- Closes the battery bay under a hand-held toy controller. A tool must be needed to open it, and the screw must stay with it.
- Datum: middle of the bay on the case's underside, z into the case.
- Recess in the case: 58.8 x 35.4 mm, 1.5 deep, corners 1.7.
- Pockets across the edge at x = -29.4, centred on y = ±10: 6.6 mm wide, from z = 1.5 to 3.5 and from x = -26.5 to -31.2.
- Threaded M2 insert at x = 31.4, y = 0, mouth at z = 6.5. The hole before it is 7.7 mm wide to z = 3.6, then 5.7.
- Screw: head 4 x 1.6 mm, neck 1.4 x 4.5, then 3 mm of M2 thread.
- Three AAA cells lie inside, undersides at about z = 1.95; together they weigh 35 g.
- Fingers press on it in play; drops. 50,000 a year.

One screw is quickest for the parent who changes the cells, so the other end hooks in. Two tongues, 6 mm wide and 1.1 thick, reach 1.6 mm beyond the edge into the pockets. The plate is 58.4 x 35 x 1.5 mm: 0.2 mm of gap all round, flush outside and just clear of the cells.

The ear at the other end holds the screw. Its head sits in a 4.7 mm well, 0.4 mm below the surface. Behind it is a lip 1 mm thick with a 1.65 mm hole. The 2 mm thread is turned through this lip once; after that it lies in a 2.4 mm pocket and cannot fall out. The ear ends at z = 6.5, against the insert, so tightening does not bend the plate.

ABS is stiff and gives a clean outside. The mould parts at the inner face, with steps up to the tongues and down to the outer face round the ear, which tapers inward from there, so they need no slides.

The model, in CadQuery:

```python
"""Hatch. The middle of the bay is at y = AAA_Y here, not at y = 0; z runs into the case from its underside."""

import math
import cadquery as cq

DRAFT = 1  # on bosses and ribs
COVER_NECK = (1.4, 4.5)
COVER_LIP, COVER_POCKET = (1.65, 1), 2.4  # the thread is turned through the lip once; undone, it lies in the pocket behind it
TONGUE_PLAY = 0.2
DOOR_EAR = 5.2
CASE_HEAD_ROOM = 4.7
AAA_Y = -1.5
HATCH, HATCH_T, HATCH_SCREW, HATCH_EAR = (58.4, 35), 1.5, (31.4, AAA_Y), 7.2
HATCH_SEAT = 2  # the screw's head lies sunk in the hatch
HATCH_STEP, HATCH_TOP = HATCH_SEAT + 1.3, HATCH_SEAT + COVER_NECK[1]  # where its ear narrows, and where it meets the insert
HATCH_END, HATCH_TONGUE, HATCH_TONGUES = HATCH[0] / 2, 6, (-10, 10)


def pin(at, d, root, tip, draft=DRAFT):
    """Round boss or hole along z, d across at its tip and wider toward its root."""
    length = abs(tip - root)
    root_radius = d / 2 + length * math.tan(math.radians(draft))
    return cq.Solid.makeCone(root_radius, d / 2, length, cq.Vector(*at, root), cq.Vector(0, 0, tip - root))


def captive_hole(at, seat):
    """Through a cover's ear, upward from the seat of its screw's head."""
    hole = cq.Workplane("XY", origin=(*at, seat - 1)).circle(COVER_LIP[0] / 2).extrude(COVER_NECK[1] + 1)
    return hole.union(pin(at, COVER_POCKET, seat + COVER_NECK[1] + 1, seat + COVER_LIP[1]))


low, high = HATCH_T + TONGUE_PLAY, HATCH_T + TONGUE_PLAY + 1.1
hatch = (
    cq.Workplane("XY", origin=(0, AAA_Y, 0))
    .box(HATCH[0], HATCH[1], HATCH_T, centered=(True, True, False))
    .edges("|Z")
    .fillet(1.5)
    .union(pin(HATCH_SCREW, HATCH_EAR, 0, HATCH_STEP))
    .union(pin(HATCH_SCREW, DOOR_EAR, HATCH_SEAT, HATCH_TOP))
)
for y in HATCH_TONGUES:
    tongue = (
        cq.Workplane("XZ", origin=(0, AAA_Y + y, 0))
        .polyline([(-HATCH_END, 1), (-HATCH_END + 1.1, 1), (-HATCH_END + 1.1, high), (-HATCH_END - 1.6, high), (-HATCH_END - 1.6, low), (-HATCH_END, low)])
        .close()
        .extrude(HATCH_TONGUE / 2, both=True)
    )
    hatch = hatch.union(tongue)
hatch = hatch.cut(pin(HATCH_SCREW, CASE_HEAD_ROOM, -1, HATCH_SEAT)).cut(captive_hole(HATCH_SCREW, HATCH_SEAT))

result = hatch
```
